A helicopter's rotor mast and the layshaft beside it need upper bearings, held between two plates whose inner faces are 48 mm apart. From the mast axis and the part's underside, x forward:
- Mast bearing 12 × 24 × 6; the mast's lower bearing is centred at z = −67 and the rotor head at z = 173, where it pushes sideways with up to 100 N.
- A 15.5 mm spacer turns on the mast below the bearing.
- Layshaft bearing 10 × 22 × 6 at x = 58.5, top face at z = 10; the shaft below it is 13 mm thick.
- M4 plate screws at x = −16, 28, 72 and 4 mm dowels at x = 6, 50, each side, z = 5.
- A 70 mm pulley turns about the layshaft from z = 19 up. A deck edge lies 20 mm behind the mast at z = 24.
- The mast's collar, 13 mm high, stands on the bearing and may reach up to z = 63.
- Yearly need: 100.

The rotor's side load acts far above the bearings, so their spacing decides the shape. With the mast bearing down in a 10 mm plate, the span is 74 mm and 100 N at the head becomes 100 × 240 / 74 = 324 N. I raise the bearing on a tower to z = 50. The span grows to 114 mm and the load falls to 211 N.

The tower is 34 mm thick: 5 mm of wall round the bearing, 6.5 mm clear of the pulley and 3 mm clear of the deck.

Plate and tower are milled from one 6061-T6 block, since a joint there would cost alignment. Both seats are bored from above in one clamping, with 1.5 mm shoulders below the outer rings. The holes beneath, 21 and 19 mm, clear the spacer and the layshaft. The block is 48 mm wide to fill the gap between the plates. M4 threads 10.5 mm deep and press-fit dowel holes follow from the sides in a jig.

The model, in build123d:

```python
"""Mast block."""

from build123d import *

SIDES = (-1, 1)  # right, left
PITCH = {2.5: 0.45, 3: 0.5, 4: 0.7, 5: 0.8, 6: 1, 8: 1, 20: 1}  # ISO metric: coarse to M6, fine above
BEARINGS = {"MR126": (6, 12, 4), "MF126": (6, 12, 4), "F686": (6, 13, 5), "688": (8, 16, 5), "6900": (10, 22, 6), "6901": (12, 24, 6), "6805": (25, 37, 7)}
PRESS, LEAD_IN = 0.02, 0.5  # a press fit's interference on the diameter, and the chamfer at a seat's mouth
RING_FIT = 0.01  # a ball bearing's interference on the diameter: N7, k5
SEAT = {name: round(outside - RING_FIT, 2) for name, (_, outside, _) in BEARINGS.items()}
UPPER_IN = 24
MODULE = 1.5
GEAR_TEETH = 61
PINION_TEETH = 17
LAY_X = MODULE * (GEAR_TEETH + PINION_TEETH) / 2
MAST_BLOCK_Z, MAST_BLOCK_T, MAST_BLOCK_X, MAST_BLOCK_SCREWS = 446, 10, (-22, 78), (-16, 28, 72)
DOWEL_D, DOWEL_L, DOWEL_X = 4, 10, (6, 50)  # they line the block up on the plates
TOWER_D, TOWER_TOP = 34, 496
LOW = (Align.CENTER, Align.CENTER, Align.MIN)


def boss(start, way, d, length, mode=Mode.ADD):
    with Locations(Plane(start, z_dir=way).location):
        Cylinder(d / 2, length, align=LOW, mode=mode)


def bore(start, way, d, depth):
    boss(start, way, d, depth, Mode.SUBTRACT)


def led_in(start, way, d, depth, chamfer=LEAD_IN):
    """A bore with a lead-in chamfer at its mouth."""
    bore(start, way, d, depth)
    with Locations(at(start, way)):
        Cone(d / 2 + chamfer, d / 2, chamfer, align=LOW, mode=Mode.SUBTRACT)


def tapped(start, way, d, depth):
    """A blind thread, with the tap drill's hole running on beyond it."""
    bore(start, way, d, depth)
    bore(start, way, d - PITCH[d], depth + 2.5 * PITCH[d])


def slab(x, y, z, mode=Mode.ADD):
    """A box between two values on each axis."""
    with Locations((sum(x) / 2, sum(y) / 2, sum(z) / 2)):
        Box(abs(x[1] - x[0]), abs(y[1] - y[0]), abs(z[1] - z[0]), mode=mode)


def at(point, way=(0, 0, 1), x=None):
    """The place of a piece whose z axis points that way."""
    return Plane(point, x_dir=x or ((0, 1, 0) if abs(Vector(way).normalized().X) > 0.999 else tuple(Vector(1, 0, 0) - Vector(way).normalized() * Vector(way).normalized().X)), z_dir=way).location


top = TOWER_TOP - MAST_BLOCK_Z
with BuildPart() as block:
    slab(MAST_BLOCK_X, (-UPPER_IN, UPPER_IN), (0, MAST_BLOCK_T))
    Cylinder(TOWER_D / 2, top, align=LOW)
    for x, z, name in ((0, top, "6901"), (LAY_X, MAST_BLOCK_T, "6900")):
        led_in((x, 0, z), (0, 0, -1), SEAT[name], BEARINGS[name][2])
        bore((x, 0, z), (0, 0, -1), BEARINGS[name][1] - 3, z)
    for s in SIDES:
        for x in MAST_BLOCK_SCREWS:
            tapped((x, s * UPPER_IN, MAST_BLOCK_T / 2), (0, -s, 0), 4, 10.5)
        for x in DOWEL_X:
            bore((x, s * UPPER_IN, MAST_BLOCK_T / 2), (0, -s, 0), DOWEL_D - PRESS, DOWEL_L - 2)

result = block.part
```
